Two voltage regulator modules share one heat sink on a server's main board. There are two such pairs in each server, so 6,000 sinks a year. Datum: middle of the pair (x along the row, y across it) and the board's top face (z), in mm.

- Modules: 68 × 10, centred at x = ±40.5, each losing 8 W.
- Thermal pads over them, 6 W/mK, are squeezed from 1.25 to 1 mm and end at z = 3. They push the sink upwards.
- Spacers with M3 threads, 3 high, at x = −81, 0 and 81. Screw heads are 5.6 across.
- Air flows along y.

Sixteen watts must go from two long, narrow modules into air that crosses the row. The sink is a bar of aluminium 6063-T6, 172 × 10 mm, with skived fins: 0.8 thick, 9 high, at a pitch of 2.4. They stand across the bar, so the air runs between them, and they cover the full length of both modules.

Through a pad the loss is 8 × 0.001 / (6 × 0.068 × 0.010) = 2 K.

The pads push up between screws that are 81 mm apart. The base is therefore 5 mm thick, 4.6 times as stiff as one of 3 mm, to keep the pads evenly squeezed.

Screw heads need flat seats. The last 11.2 mm at each end has no fins, and three fins are milled away in the middle, which leaves 8.8 mm for a 5.6 head. The screw holes are drilled to 3.4.

The part in CadQuery (millimetres):

```python
"""Regulator sink. Here z = 0 is its underside, which sits 3 mm above the board's top face."""

import cadquery as cq

M3_CLEAR = 3.4
FIN_T = 0.8
FIN_PITCH = 2.4
FIN_H = 9
BAR_FINS = 63
BAR_L = 172
BAR_W = 10
BAR_BASE = 5
BAR_SCREW_X = (-81, 0, 81)

sink = (
    cq.Workplane("XY")
    .box(BAR_L, BAR_W, BAR_BASE, centered=(True, True, False))
    .faces(">Z")
    .workplane()
    .rarray(FIN_PITCH, 1, BAR_FINS, 1)
    .rect(FIN_T, BAR_W)
    .extrude(FIN_H)
)

# Room for the middle screw
gap = cq.Workplane("XY", origin=(0, 0, BAR_BASE)).box(
    3 * FIN_PITCH, 2 * BAR_W, FIN_H, centered=(True, True, False)
)

result = (
    sink.cut(gap)
    .faces("<Z")
    .workplane(origin=(0, 0, 0))
    .pushPoints([(x, 0) for x in BAR_SCREW_X])
    .hole(M3_CLEAR)
)
```
